One press by the sound hand must free a closed hand orthosis without power. The part wanted holds back a loaded slider until it is pressed toward the wearer's arm.

Datum: the slider's front face midway between its cords; x toward the hand, z away from the arm.

- Pivot: a fixed 3 mm pin across the body at x = 12, z = 8.6, between cheeks 14.6 mm apart.
- The slider pushes toward +x with up to 168 N. Its step has a 14.05 mm radius about the pivot, from z = 2.7 to its top at z = 5; it may ride up by 0.3 mm.
- The body's roof is at z = 6.9, with an opening over the step, 14.6 mm wide, from x = -2.5 to x = 17.
- A return spring stands on the roof at x = 30: 6 mm across, 0.6 mm wire, 14 mm free length, about 1.4 N/mm.
- Press: 30 N at most under full load, by a hand that finds the place by touch.
- It must drop back by itself when the slider returns.
- Ten a year.

This is a lever with a short loaded end and a long pressed end. The pawl's face is an arc of 14 mm radius about the pivot, so the slider's 168 N run through the pin and only friction resists. With friction of 0.3 and the paddle's middle 41 mm out, that is 168 × 0.3 × 14 / 41 = 17 N. The pin adds about 2 N and the spring about 4 N: 23 N in all. At the paddle's inner edge, 34 mm out, it takes 23 × 41 / 34 = 28 N, within the limit of 30 N. A paddle 24 mm long would start 24 mm out and take 23 × 41 / 24 = 39 N there, which misses the limit by 9 N. So the paddle is only 14 mm long, from 34 to 48 mm out, and its top stands 8 mm above the arm, so that the hand bears on it and not on the arm. The arm's level top starts 10 mm out, and as the gate swings 10° it comes 24 × tan 10° = 4.2 mm nearer to a flat hand; the rest is room for soft flesh.

The pawl bites 2 mm. It is clear after about 10°, even if the slider rides up, and the paddle's end lands on the roof at 13°. A lip behind the pawl rests on the roof and sets the closed position.

The paddle is 14 × 22 mm with two low ribs, to be found by touch. Its arm is 14 mm wide, and 7 mm thick where it meets the paddle. A spigot underneath holds the spring.

I sinter it from PA12 in one piece and ream the pivot to 3.08 mm so that it turns freely.

The model, in build123d:

```python
"""Release gate."""

import math
from build123d import *

DOWN = (Align.CENTER, Align.CENTER, Align.MAX)
PIN_D = 3
RELEASE_PLAY = 0.3
RELEASE_WALL = 1.6
SLIDER = (16, 14)
SLIDER_Z = (-3.5, 5)
GATE_AXIS, GATE_HUB, GATE_REACH, GATE_BITE, GATE_SWING = (12, 8.6), 3.2, 14, 2, 13  # x and z of the pivot
PADDLE, PADDLE_END, PADDLE_RIBS, GATE_BACK = (14, 22, 7), 48, 2, 6  # its end and the arm's back count from the pivot
PADDLE_STEP = 8  # the paddle's top stands this far above the arm's, so that the hand bears on the paddle alone
GATE_SPRING_ARM = 18
GATE_SPRING_D = 6
GATE_SPRING_WIRE = 0.6


def sind(a):
    return math.sin(math.radians(a))


def cosd(a):
    return math.cos(math.radians(a))


def polar(r, a, centre=(0, 0)):
    return (centre[0] + r * cosd(a), centre[1] + r * sind(a))


def rod(d, start, end):
    way = Vector(end) - Vector(start)
    return Solid.make_cylinder(d / 2, way.length, Plane(start, z_dir=way))


LEVER_BORE = PIN_D + 0.08
TUNNEL_Z = (SLIDER_Z[0] - RELEASE_PLAY, SLIDER_Z[1] + RELEASE_PLAY)
RELEASE_ROOF = TUNNEL_Z[1] + RELEASE_WALL
PADDLE_Z = GATE_AXIS[1] + (RELEASE_ROOF - GATE_AXIS[1] + PADDLE_END * sind(GATE_SWING)) / cosd(GATE_SWING)  # pressed, its end lands on the roof
GATE_SPRING_X = GATE_AXIS[0] + GATE_SPRING_ARM
GATE_SPIGOT = (GATE_SPRING_D / 2 - GATE_SPRING_WIRE - 0.3, 2)


def across(at, length):
    """The two ends of a pin that lies across the release at (x, z)."""
    return [(at[0], side * length / 2, at[1]) for side in (-1, 1)]


(x, z), (length, width, thick) = GATE_AXIS, PADDLE
high, low = (180 + math.degrees(math.asin((z - level) / GATE_REACH)) for level in (RELEASE_ROOF, SLIDER_Z[1] - GATE_BITE))
knee, neck, lip = x + GATE_SPRING_ARM - GATE_SPRING_D, x + PADDLE_END - length + 4, x - GATE_REACH - 4.5
with BuildPart() as part:
    # A pawl behind the pivot, with a lip that rests on the roof, and an arm that rises to the paddle before it
    with BuildSketch(Plane.XZ):
        with BuildLine():
            face = CenterArc(GATE_AXIS, GATE_REACH, high, low - high)
            Polyline(face @ 1, polar(GATE_HUB - 0.1, -80, GATE_AXIS), (knee, PADDLE_Z), (neck, PADDLE_Z), (neck, PADDLE_Z + thick), (knee - 2, PADDLE_Z + thick),
                     polar(GATE_BACK, 110, GATE_AXIS), (lip, RELEASE_ROOF + 2), (lip, RELEASE_ROOF), face @ 0)
        make_face()
        with Locations(GATE_AXIS):
            Circle(GATE_HUB)
    extrude(amount=SLIDER[1] / 2, both=True)
    with BuildSketch(Plane.XY.offset(PADDLE_Z)), Locations((x + PADDLE_END - length / 2, 0)):
        RectangleRounded(length, width, 4)
    extrude(amount=thick + PADDLE_STEP)
    with BuildSketch(Plane.XY.offset(PADDLE_Z + thick + PADDLE_STEP)), Locations((x + PADDLE_END - length / 2, 0)), GridLocations(length / (PADDLE_RIBS + 1), 0, PADDLE_RIBS, 1):
        SlotOverall(width - 6, 1.6, rotation=90)
    extrude(amount=0.6)
    with Locations((GATE_SPRING_X, 0, PADDLE_Z)):
        Cylinder(*GATE_SPIGOT, align=DOWN)
    add(rod(LEVER_BORE, *across(GATE_AXIS, SLIDER[1])), mode=Mode.SUBTRACT)

result = part.part
```
